- Turns a robot's wrist-tilt drive through 90 degrees, while a second, thinner shaft runs through its middle.
- Distances run along its axis from the point where both gear axes cross.
- Partner: an equal straight bevel gear, 24 teeth, module 2.5, with teeth from 24 out to a 60 mm pitch circle.
- Carried by two bearings, 35 × 47 × 7, at 41 to 48 and 66 to 73.
- It holds the inner shaft's two bearings: 15 × 32 × 9 at 26.5 to 35.5, and 15 × 24 × 5 at 92 to 97. The shaft between is 15 mm.
- Driven by a sliding coupling with 41 internal spline teeth, module 0.8, that reaches over it from 77.5 on.
- 16 N m peak, 1,750 rpm, in oil. The mesh must be adjustable at assembly.
- 3,000 a year.

Everything sits on one axis, so this becomes a stepped hollow shaft with the bevel teeth cut into its head. One piece also keeps teeth, outer seats and inner seats true to each other.

The bore follows the inner shaft: 32 mm in the head, a shoulder at 35.5 that stops the bearing, 21 mm along the middle, and 24 mm at the tail. The head bearing fits under the teeth with about 5 mm of metal left at their small end. At the tail, 3.4 mm remains under the spline; 16 N m makes under 5 MPa there.

Outside, a 39 mm collar ends at 40.5. A shim between it and the first bearing sets the mesh, and a second shim and a circlip close the other end. The spline's tips are 34.4 mm, smaller than the 35 mm seat, so the bearings slide over them. A neck in front of it lets the hob run out.

16MnCr5 is turned, hobbed and milled soft, then case-hardened, and the bearing seats are ground.

The part in CadQuery (millimetres):

```python
"""Tilt pinion."""

import math
import cadquery as cq


def polar(radius, angle):
    return radius * math.cos(math.radians(angle)), radius * math.sin(math.radians(angle))


class Teeth:
    """scatter: what a tooth is cut thinner by, for its distortion in the quench."""

    def __init__(self, module, count, start, end=0, scatter=0.05):
        self.module = module
        self.count = count
        self.start = start
        self.end = end
        self.scatter = scatter

    @property
    def backlash(self):
        return BACKLASH * self.module + self.scatter

    @property
    def tip(self):
        return self.module * (self.count + 2)

    @property
    def neck(self):
        """The diameter that a hob runs out over."""
        return round(self.module * (self.count - 2.5) - 0.1, 1)


CIRCLIP = {35: (1.5, 33, 1.6)}  # DIN 471: thickness, groove d, groove width
PRESSURE_ANGLE = 20
BACKLASH = 0.02  # in modules, off each gear
BEVEL_ADDENDUM, BEVEL_DEDENDUM, BEVEL_RIM, BEVEL_ROOT = 0.8, 1.15, 1.75, 0.56  # in modules; straight stub teeth
SNUG = 0.01
EDGE = 0.5
OUTER_SPLINE = Teeth(0.8, 41, 85, 97, scatter=0)
TILT_BEVEL = Teeth(2.5, 24, 24)

# steps (d, from, to)
OUTSIDE = [(39, 33, 40.5), (35 + SNUG, 40.5, 77), (OUTER_SPLINE.tip, 77, 97)]
INSIDE = [(32 - SNUG, 24, 35.5), (27, 35.5, 37), (21, 37, 92), (24 - SNUG, 92, 97)]


def contour(steps, edge, inside=False):
    """The line (r, z) along a row of steps, with a chamfer on each edge that stands out."""
    way, line = -1 if inside else 1, []
    for k, (d, start, end) in enumerate(steps):
        rises = [way * (d - steps[i][0]) / 2 if 0 <= i < len(steps) else 2 * edge for i in (k - 1, k + 1)]
        first, last = (min(edge, max(rise, 0)) for rise in rises)
        line += [(d / 2 - way * first, start), (d / 2, start + first), (d / 2, end - last), (d / 2 - way * last, end)]
    return [p for p, q in zip(line, [None] + line) if q is None or math.dist(p, q) > 1e-6]


def outer_contour(steps, bevel):
    """The outside of the pinion; it starts with the bevel gear's face cone and back cone."""
    m, count, front = bevel.module, bevel.count, bevel.start
    pitch, tip, rim = m * count / 2, m * BEVEL_ADDENDUM / math.sqrt(2), m * BEVEL_RIM / math.sqrt(2)
    return [
        (front * (pitch + tip) / (pitch - tip), front),
        (pitch + tip, pitch - tip),
        (pitch - rim, pitch + rim),
        (steps[0][0] / 2, pitch + rim),
        *contour(steps, EDGE)[2:],
    ]


def ring(inner, outer, start, end):
    """A tube along z, between two diameters."""
    return cq.Workplane("XY", origin=(0, 0, start)).circle(outer / 2).circle(inner / 2).extrude(end - start)


def half_gap(teeth, r):
    """Half the angle, in degrees, of the gap between two involute teeth at radius r."""
    module, count, pressure = teeth.module, teeth.count, math.radians(PRESSURE_ANGLE)
    here = math.acos(min(1, module * count / 2 * math.cos(pressure) / r))
    return math.degrees((math.pi / 2 + teeth.backlash / module) / count - math.tan(pressure) + pressure + math.tan(here) - here)


def all_round(cutter, count):
    """A cutter in each gap of a gear."""
    return cq.Workplane("XY").polarArray(0, 180 / count, 360, count).eachpoint(lambda loc: cutter.moved(loc))


def spur_gaps(teeth):
    m, count = teeth.module, teeth.count
    root = m * (count / 2 - 1.25)
    foot, top = root + 0.42 * m, teeth.tip / 2 + 0.2 * m
    flank = [polar(r, half_gap(teeth, r)) for r in (foot + (top - foot) * k / 4 for k in range(5))]
    knee, toe = (polar(root + up * m, half_gap(teeth, foot) - math.degrees(across * m / root)) for up, across in ((0.12, 0.14), (0, 0.4)))
    other = [(u, -v) for u, v in reversed(flank)]
    gap = (
        cq.Workplane("XY", origin=(0, 0, teeth.start))
        .moveTo(*toe)
        .threePointArc(knee, flank[0])
        .spline(flank[1:], includeCurrent=True)
        .lineTo(*other[0])
        .spline(other[1:], includeCurrent=True)
        .threePointArc((knee[0], -knee[1]), (toe[0], -toe[1]))
        .close()
        .extrude(teeth.end - teeth.start)
    )
    return all_round(gap.val(), count)


def bevel_flank(teeth):
    """A flank (height over the pitch cone, half the gap's width) at the heel of a mitre gear, from the root to past the tip."""
    m, count = teeth.module, teeth.count * math.sqrt(2)
    pitch = m * count / 2
    spur = Teeth(m, count, teeth.start, scatter=teeth.scatter)
    flank = [polar(r, half_gap(spur, r)) for r in (pitch + m * h for h in (-0.66, 0.15, BEVEL_ADDENDUM + 0.2))]
    return [(-BEVEL_DEDENDUM * m, BEVEL_ROOT * m)] + [(u - pitch, v) for u, v in flank]


def bevel_heel(teeth, share=1):
    """The plane across the pitch cone at that share of the way from apex to heel; its u points to the tips."""
    pitch = share * teeth.module * teeth.count / 2
    return cq.Plane(origin=(pitch, 0, pitch), xDir=(1, 0, -1), normal=(1, 0, 1))


def bevel_gaps(teeth):
    ends = []
    for share in (0.6, 1.1):
        root, low, middle, high = [(u * share, v * share) for u, v in bevel_flank(teeth)]
        gap = (
            cq.Workplane(bevel_heel(teeth, share))
            .moveTo(root[0], -root[1])
            .lineTo(low[0], -low[1])
            .threePointArc((middle[0], -middle[1]), (high[0], -high[1]))
            .lineTo(*high)
            .threePointArc(middle, low)
            .lineTo(*root)
            .close()
        )
        ends.append(gap.val())
    return all_round(cq.Solid.makeLoft(ends, True), teeth.count)


pinion = (
    cq.Workplane("XZ")
    .polyline(outer_contour(OUTSIDE, TILT_BEVEL) + contour(INSIDE, EDGE, True)[::-1])
    .close()
    .revolve(360, (0, 0, 0), (0, 1, 0))
)

# neck
pinion = pinion.cut(ring(OUTER_SPLINE.neck, 2 * OUTER_SPLINE.neck, 77, 85))

# circlip groove
thickness, floor, width = CIRCLIP[35]
middle = 73.5 + thickness / 2
pinion = pinion.cut(ring(floor, 2 * 35 - floor, middle - width / 2, middle + width / 2))

# teeth
pinion = pinion.cut(spur_gaps(OUTER_SPLINE))
pinion = pinion.cut(bevel_gaps(TILT_BEVEL))

result = pinion
```
